- Where it works: in a hollow steel beam that carries the trip spring's two cheeks. An M16 bolt clamps the cheeks against the beam's sides, and the sleeve must keep it from squeezing the beam together.
- Beam: 150 mm wide, 50 mm high, walls of 5 mm. The bolt crosses its width at half height.
- Cheeks: 10 mm plates that lie flat on both sides of the beam, over the sleeve's ends.
- Load: the bolt's full tightening force along the sleeve. The cheeks take up to 15.8 kN from the spring, 92 mm above two such bolts that stand 110 mm apart, and must not shift.
- Room: 40 mm between the beam's upper and lower walls.
- Surroundings: inside a steel box outdoors, with condensation.
- Two per breaker, 400 a year.

A bolt tightened across a hollow beam bends its walls inward, and then loses its grip. This tube carries the clamping force straight from one cheek to the other. It is sawn from steel tube, 150 mm long like the beam is wide, welded in at both walls and dressed flush so that the cheeks lie flat.

The bore of 17 mm passes the M16 bolt with 1 mm to spare. The outside of 28 mm leaves 6 mm to the beam's upper and lower walls.

That makes a section of 389 mm², which yields at about 138 kN (389 × 355 MPa). An M16 bolt of class 8.8 yields at about 100 kN, so the bolt gives way before the sleeve does. The sleeve is painted together with the beam, but its ends and the beam's sides under the cheeks are masked. The cheeks hold by friction: at full spring force each bolt must hold 7.7 kN at each cheek, about a tenth of its tightening force of 80 kN. Bare steel gives that, but paint would creep under the pressure and slacken the bolt. The seam round each cheek is painted once the bolts are tight, to keep condensation out.

The model, in OpenSCAD:

```openscad
// Beam sleeve. Keeps a cheek bolt from crushing the beam.

$fn = 96;

BEAM_W = 150;
BEAM_SLEEVE = [17, 28];  // inside, outside diameter

eps = 0.01;

module tube(inside, outside, length) {
    difference() {
        cylinder(d = outside, h = length);
        translate([0, 0, -eps])
            cylinder(d = inside, h = length + 2 * eps);
    }
}

tube(BEAM_SLEEVE[0], BEAM_SLEEVE[1], BEAM_W);
```
